- Top and sides of the lid of a 96-well thermal cycler. It hides the pressing mechanism and is wiped with 70% ethanol. Live 24 V wiring lies under it.
- Positions are forward of and above the hinge axis, and sideways from the middle.
- Below it is a tray 251 mm wide that closes front and rear up to the axis. Thread-forming 2.9 mm screws come up through it at ±112.5 mm, 187 and 6 forward; their seats are 1 mm below the axis, and they reach 7.5 mm above the seats.
- The mechanism reaches 54 mm up, 135 to 145 forward, within ±83 mm. Lower down it spreads to ±98 mm.
- Handle pivots, 107 forward and 28 up, carry 13 mm spacers and end at ±113.6 mm. The pins are in place before the cover comes down from above.
- The handle's legs start at ±107.5 mm and have ends rounded to a 17 mm radius. Its steel feet land at ±113 mm, 212.6 forward, 15 up, with about 65 N.
- The lid opens 100 degrees over a deck 21 mm below the axis, past 5 mm brackets at ±54 mm and a 32 mm cable hood.
- Yearly need: 2,000.

The shape follows what moves above and below it, and a V0 grade of PC-ABS, injection moulded with 2.5 mm walls, can take that shape in one piece.

- **Dome:** 212 mm wide, between the handle's legs. Its crown is 60 mm above the axis, which leaves just over 2 mm inside above the raised mechanism.
- **Shoulders:** they dip to 18.2 mm below the handle's pivot, so the 17 mm leg ends turn with 1.2 mm to spare. At the front they rise to a crest 15 mm above the axis, where the handle's feet land.
- **Pivot slots:** 15 mm wide at the pivot, running down from there through the shoulder. The cover can then be lowered over pins already fitted, and the handle hides the slots.
- **Heel:** a 20 mm radius about the hinge keeps 1 mm from the deck while the lid turns. Slots in it let the brackets and the hood pass.
- **Cheeks:** they reach down outside the tray with 0.3 mm of play, so the joint at the sides faces down.
- **Fixing:** four bosses take thread-forming screws from below.

The part in CadQuery (millimetres):

```python
"""Lid cover. x runs sideways from the middle, y to the rear and z up; the hinge axis lies at y = 177, z = 196."""

import math
import cadquery as cq

SIDES = (-1, 1)
THIN = 2.5
DRAFT = 0.75
PIN_DRAFT = 0.6
SHUT_OFF = 3  # lean of an opening's sides where the mould's halves shut on each other
BOSS = 6.2
PILOT = 2.4
DECK = 175
BLOCK_Y = 70
HINGE = (177, 196)
HEEL_R = 20
LID_HALF, UNDERSIDE = 128.5, DECK + 1
NOSE, NOSE_R, NOSE_TOP_R = (-16, UNDERSIDE + 40), 40, 15
NOSE_TIP = NOSE[0] - math.sqrt(NOSE_R**2 - (NOSE[1] - HINGE[1]) ** 2)
NOSE_TOP = (NOSE_TIP + NOSE_TOP_R, HINGE[1] + NOSE_TOP_R)
DOME_HALF, CROWN, BROW_R, BROW_ANGLE = 106, (56, 33), 70, 98
BRACKET_X = 54
BRACKET_T = 5
HOOD = 16
COVER_SCREWS, COVER_SEAT = [(x, y) for x in (-112.5, 112.5) for y in (-10, 171)], 195
PIVOT = (BLOCK_Y, 224)
HANDLE_R = 17
ARM_X = 112


def tan(degrees):
    return math.tan(math.radians(degrees))


def polar(radius, degrees, about=(0, 0)):
    return about[0] + radius * math.cos(math.radians(degrees)), about[1] + radius * math.sin(math.radians(degrees))


def arc(radius, start, end, about):
    """An arc between two angles; its circle's seam lies opposite the arc's middle."""
    half = (end - start) / 2
    edge = cq.Edge.makeCircle(radius, angle1=180 - half, angle2=180 + half)
    return edge.moved(cq.Location((about[0], about[1], 0), (0, 0, 1), (start + end) / 2 - 180))


def drafted(size, radius, z0, z1, draft=DRAFT, at=(0, BLOCK_Y)):
    """A rounded block that has its size at z0 and narrows toward z1."""
    plan = cq.Sketch().rect(*size).vertices().fillet(radius)
    return cq.Workplane("XY", origin=(*at, z0)).placeSketch(plan).extrude(z1 - z0, taper=draft)


def pins(d, z0, z1, at, draft=PIN_DRAFT):
    """Bosses or core pins that have the diameter d at z0 and narrow toward z1."""
    height = abs(z1 - z0)
    pin = cq.Solid.makeCone(
        d / 2, d / 2 - height * tan(draft), height, cq.Vector(0, 0, z0), cq.Vector(0, 0, z1 - z0)
    )
    return cq.Workplane("XY").pushPoints(at).eachpoint(lambda loc: pin.moved(loc), combine=True)


def across(profile, x0=-160, x1=160):
    """A side view, drawn in y and z, from x0 to x1."""
    return cq.Workplane("YZ", origin=(x0, 0, 0)).placeSketch(profile).extrude(x1 - x0)


def lid_side(inset):
    """The lid's side view: nose, the dip under the handle, heel, underside."""
    front, nose, heel = (NOSE_TOP[0], HINGE[1]), NOSE_TOP_R - inset, HEEL_R - inset
    bottom = UNDERSIDE + inset
    return (
        cq.Sketch()
        .edge(arc(nose, 85, 180, front))
        .arc(
            polar(nose, 85, front),
            (PIVOT[0], PIVOT[1] - HANDLE_R - 1.2 - inset),
            polar(heel, 101, HINGE),
        )
        .edge(arc(heel, -90, 101, HINGE))
        .segment((HINGE[0], bottom), (NOSE[0], bottom))
        .arc((NOSE[0], bottom), polar(NOSE_R - inset, 240, NOSE), (front[0] - nose, front[1]))
        .assemble()
    )


def dome(inset):
    radius = math.dist(CROWN, HINGE) + HEEL_R
    heel = math.degrees(math.atan2(HINGE[1] - CROWN[1], HINGE[0] - CROWN[0]))
    brow = polar(radius - BROW_R, BROW_ANGLE, CROWN)
    side = (
        cq.Sketch()
        .segment(HINGE, polar(radius - inset, heel, CROWN))
        .edge(arc(radius - inset, heel, BROW_ANGLE, CROWN))
        .edge(arc(BROW_R - inset, BROW_ANGLE, BROW_ANGLE + 68, brow))
        .segment(polar(BROW_R - inset, BROW_ANGLE + 68, brow), HINGE)
        .assemble()
    )
    return (
        drafted((2 * (DOME_HALF - inset), 300), 3, HINGE[1] - 1, 270, 1)
        .intersect(across(side))
        .edges()
        .filter(lambda e: abs(e.Center().x) > 90 and e.Center().z > 220)
        .fillet(5 - inset)
    )


def dome_foot(form):
    """The blend between dome and shoulders, which runs out under the top of the heel."""
    above = cq.Workplane("XY", origin=(0, BLOCK_Y, HINGE[1] + HEEL_R - 1)).box(
        400, 400, 100, centered=(True, True, False)
    )
    return (
        form.cut(above)
        .edges(cq.selectors.NearestToPointSelector((DOME_HALF, PIVOT[0], PIVOT[1] - HANDLE_R)))
        .fillet(THIN / 2)
    )


def cover_form(inset):
    plan = drafted((2 * (LID_HALF - inset), 340), 3, UNDERSIDE - 10, 230)
    form = across(lid_side(inset)).intersect(plan)
    if inset:
        below = cq.Workplane("XY", origin=(0, BLOCK_Y, 160)).box(
            320, 300, HINGE[1] - 160, centered=(True, True, False)
        )
        form = (
            form.cut(below)
            .edges()
            .filter(lambda e: abs(e.Center().x) > DOME_HALF and e.Center().z > HINGE[1] + 1)
            .fillet(THIN / 2)
            .union(below.intersect(plan))
        )
    form = form.union(dome(inset))
    if inset == 0:
        form = form.union(dome_foot(form))
    return form


def hinge_slots(z0, z1):
    """Ways for the brackets and the cable while the lid swings."""
    slots = drafted((2 * HOOD + 4, 60), 2, z0, z1, at=(0, HINGE[0] + 19))
    for s in SIDES:
        slots = slots.union(drafted((BRACKET_T + 2.4, 60), 1, z0, z1, at=(s * BRACKET_X, HINGE[0] + 19)))
    return slots


def pivot_slot(x0, x1):
    """Two circles and the tangents between them, from x0 to x1."""
    a, ra = PIVOT, 7.5
    b, rb = (PIVOT[0], PIVOT[1] - 25), 7.5 + 25 * tan(SHUT_OFF)
    spread = math.degrees(math.acos((ra - rb) / math.dist(a, b)))
    return (
        cq.Workplane("YZ", origin=(x0, 0, 0))
        .moveTo(*polar(ra, -90 - spread, a))
        .lineTo(*polar(rb, -90 - spread, b))
        .threePointArc(polar(rb, -90, b), polar(rb, -90 + spread, b))
        .lineTo(*polar(ra, -90 + spread, a))
        .threePointArc(polar(ra, 90, a), polar(ra, -90 - spread, a))
        .close()
        .extrude(x1 - x0)
    )


bosses = pins(BOSS + 0.4, 220, COVER_SEAT, COVER_SCREWS).intersect(across(lid_side(1)))

cover = cover_form(0).cut(cover_form(THIN)).union(bosses)
for x, y in COVER_SCREWS:
    cover = cover.cut(pins(PILOT + 0.1, COVER_SEAT, COVER_SEAT + (11.5 if y < 0 else 17), [(x, y)]))
cover = cover.cut(hinge_slots(HINGE[1] - 1, HINGE[1] + 14.5))
for s in SIDES:
    cover = cover.cut(pivot_slot(*sorted((s * (DOME_HALF - 5), s * (ARM_X + 4)))))  # hidden under the handle

result = cover
```
